In a brushless motor 15.5 mm across, this fixed piece joins the stator and the bearings to a quadcopter's arm; 80,000 are needed a year. Measured up from the arm's face, two 1.5 x 4 x 2 mm ball bearings lie at 0 to 2 mm and 4.3 to 6.3 mm, the stator core with its 5.0 mm bore starts at 3.3 mm, and the turning bell comes down to 2.9 mm and has its underside at 7.0 mm. Four M2 screws on a 9 mm circle rise 2 mm above the arm's face, three 0.8 mm wires must leave sideways under the bell, cooling air has to pass, and the propeller pulls up with 1.2 N at up to 40,000 rpm.

Both bearings must share one axis, so I turn the base from aluminium bar and bore both seats in one chucking, the far one with a back-boring tool. The seats are 3.99 mm for a press fit. Between them a 3.3 mm land stops each bearing, and the lower one passes the propeller's pull into it.

The stator sits on a 4.96 mm tube with room for glue, against a 6.2 mm shoulder at 3.3 mm. The tube's wall round the upper bearing is just under 0.5 mm.

The foot is 12.6 mm across and 2.0 mm thick, 0.9 mm below the bell, and is tapped right through so that the screws use all of it. Four scallops are milled between the threads. One lets the wires out, and all let air through; 0.7 mm of metal stays between scallop and thread. Black anodising finishes it, with the bore plugged at both ends: a layer of 10 µm grows by about half its thickness on each wall, which would take some 10 µm off the seats' diameter and squeeze the bearings.

CAD program (build123d, mm):

```python
"""Motor base."""

from build123d import *

M2 = 2.0
FOOT_PCD, FOOT_D, FOOT_H = 9, 12.6, 2.0  # four M2 on a 9 mm circle
SCALLOP_D, SCALLOP_R = 4.6, 5.6
SHOULDER_D, STATOR_Z, TUBE_D, TUBE_TOP, LAND_D = 6.2, 3.3, 4.96, 6.3, 3.3
BEARING_D = 4
BEARING_H = 2
SEAT_D = BEARING_D - 0.01  # N7
LEAD_IN = 0.1
ON_BASE = (Align.CENTER, Align.CENTER, Align.MIN)


def turned(profile):
    """A sketch of (radius, height) points in the XZ plane, to revolve about Z."""
    with BuildSketch(Plane.XZ) as section:
        Polygon(*profile, align=None)
    return section.sketch


seat, tube = SEAT_D / 2, TUBE_D / 2
section = turned([(seat + LEAD_IN, 0), (FOOT_D / 2, 0), (FOOT_D / 2, FOOT_H), (SHOULDER_D / 2, FOOT_H), (SHOULDER_D / 2, STATOR_Z),
                  (tube, STATOR_Z), (tube, TUBE_TOP - LEAD_IN), (tube - LEAD_IN, TUBE_TOP), (seat + LEAD_IN, TUBE_TOP), (seat, TUBE_TOP - LEAD_IN),
                  (seat, TUBE_TOP - BEARING_H), (LAND_D / 2, TUBE_TOP - BEARING_H), (LAND_D / 2, BEARING_H), (seat, BEARING_H), (seat, LEAD_IN)])
with BuildPart() as base:
    revolve(section, Axis.Z)
    with PolarLocations(SCALLOP_R, 4):  # the lead leaves by the scallop on +x
        Cylinder(SCALLOP_D / 2, FOOT_H, align=ON_BASE, mode=Mode.SUBTRACT)
    with PolarLocations(FOOT_PCD / 2, 4, start_angle=45):
        Cylinder(M2 / 2, FOOT_H, align=ON_BASE, mode=Mode.SUBTRACT)

result = base.part
```
